Please design the tyre for a 1.5 kg toy rover that runs on smooth floors and carpet and turns on the spot, scrubbing its tyres sideways. The axle is 38 mm above the floor. From the wheel's mid-plane, the rigid rim has on each side a seat of radius 21 from 12 to 14.9 mm, between a stop of radius 25 and an outer lip of radius 23.2 that ends at 16.5. The tyre has to go on from one side, by hand or with a simple tool, and nothing else may be needed to hold it. One wheel may have to pass on 0.54 N·m. The wheel arch has radius 43.4, and its wall stands 20.7 mm inboard of the mid-plane. Quantity: 200,000 a year.

A thermoplastic elastomer stretches over the rim, grips the floor and runs on ordinary moulding presses, without curing.

The beads have an inner radius of 20.2, so they sit on the seat with 0.8 mm of stretch, about 4%. To reach the far seat, a bead must pass the 25 mm stops, a stretch of 24%, which the material bears. Drive is by the beads' grip alone. Whether they slip at 0.54 N·m has to be tested.

The tyre is hollow, with 2 mm under the crown, so that it gives on hard floors. A loose core forms the hollow and is worked out through the beads.

The tread has a narrow centre rib at radius 38. Twelve long curved lugs on each side meet there in a V, with twelve short ones between them. With its side walls rounded, the tyre is about 36 mm wide and stays 2.8 mm from the arch wall.

CAD program (CadQuery, mm):

```python
"""Tyre."""

import math

import cadquery as cq

WHEEL_R = 38
TYRE_W = 37
TYRE_WALL = 2
LUG_PAIRS = 12
LUG_SWEEP = 0.7
LUG_MIDDLE = 9
TYRE_CROWN = WHEEL_R - 1.5
BEAD_GRIP = 0.8  # the beads are stretched onto the rim
BEAD_R = 21
RIM_LIP_R = 23.2
RIM_STOP_R = 25
BEAD_IN = 12
BEAD_OUT = 14.9


def shoulder(inner, outer, crown, size):
    """The rounding between a side wall's last line and the crown arc: its start, middle and end."""
    sag = crown - outer[0]
    crown_r = (outer[1] ** 2 + sag**2) / (2 * sag)
    crown_centre = cq.Vector(crown - crown_r, 0)
    start = cq.Vector(*inner)
    along = (cq.Vector(*outer) - start).normalized()
    inward = cq.Vector(along.y, -along.x)
    offset = start + inward * size - crown_centre
    reach = offset.dot(along)
    travel = math.sqrt(reach**2 - offset.dot(offset) + (crown_r - size) ** 2) - reach
    centre = start + inward * size + along * travel
    outward = (centre - crown_centre).normalized()
    middle = centre + (outward - inward).normalized() * size
    return [(p.x, p.y) for p in (start + along * travel, middle, centre + outward * size)]


def barrel(side, crown, radius):
    """A tyre's section, revolved: a side wall of (radius, z) corners, its mirror image, and an arc over the crown."""
    sketch = cq.Sketch()
    crown_end = side[-1]
    if radius:
        rounding = shoulder(side[-2], side[-1], crown, radius[0])
        side = [*side[:-1], rounding[0]]
        crown_end = rounding[-1]
        sketch = sketch.arc(*rounding).arc(*[(r, -z) for r, z in rounding])
    points = [*side[::-1], *[(r, -z) for r, z in side]]
    for a, b in zip(points, points[1:]):
        sketch = sketch.segment(a, b)
    sketch = sketch.arc((crown_end[0], -crown_end[1]), (crown, 0), crown_end).assemble()
    for (r, z), size in zip(side[-2::-1], radius[1:]):
        for way in (-1, 1):
            corner = cq.selectors.NearestToPointSelector((r, way * z, 0))
            sketch = sketch.reset().vertices(corner).fillet(size)
    return cq.Workplane("XZ").placeSketch(sketch.reset()).revolve(360, (0, 0, 0), (0, 1, 0))


def lug_flank(start, width, side):
    """One edge of a curved tread lug, from its inner end to the shoulder, as (along the tread, z)."""
    return [
        ((z - LUG_MIDDLE) * LUG_SWEEP + bow + side * w / 2, z)
        for z, w, bow in (
            (start, width, 0),
            ((start + TYRE_W / 2) / 2, width + 1, 0),
            (TYRE_W / 2, 6, -2.6),
        )
    ]


def tyre_hollow():
    half, crown = TYRE_W / 2, TYRE_CROWN
    return barrel(
        [
            (BEAD_R - BEAD_GRIP - 1, BEAD_IN),
            (RIM_STOP_R + 0.2, BEAD_IN),
            (RIM_STOP_R + 1, half - 3.2),
            (28.5, half - 0.3 - TYRE_WALL),
            (crown - 1.6 - TYRE_WALL, half - 1.6 - TYRE_WALL),
        ],
        crown - TYRE_WALL,
        (2, 6, 1),
    )


half, crown = TYRE_W / 2, TYRE_CROWN
outside = barrel(
    [
        (BEAD_R - BEAD_GRIP, BEAD_OUT),
        (RIM_LIP_R + 0.2, BEAD_OUT),
        (RIM_LIP_R + 0.5, half - 1.6),
        (28.5, half - 0.2),
        (crown - 1.8, half - 2),
    ],
    crown,
    (3.5, 10, 0.8),
)
tread = barrel([(crown - 6, half - 1.9), (WHEEL_R - 1.3, half - 1.9)], WHEEL_R - 0.2, ())
rib = cq.Workplane("XY").workplane(offset=-1.1).circle(WHEEL_R).circle(crown - 0.5).extrude(2.2)

lugs = cq.Workplane("XY")
# long lugs meet in a V at the centre rib, short ones lie between them
for start, width, step in ((0, 3.2, 0), (7.5, 2, 0.5)):
    left, right = lug_flank(start, width, -1), lug_flank(start, width, 1)
    lug = (
        cq.Workplane("YZ")
        .workplane(offset=crown - 8)
        .moveTo(*left[0])
        .threePointArc(left[1], left[2])
        .lineTo(*right[2])
        .threePointArc(right[1], right[0])
        .close()
        .extrude(12)
        .mirror("XY", union=True)
        .intersect(tread)
    )
    for k in range(LUG_PAIRS):
        lugs = lugs.add(lug.rotate((0, 0, 0), (0, 0, 1), (k + step + 0.4) * 360 / LUG_PAIRS))

result = outside.union(rib).union(lugs).cut(tyre_hollow())
```
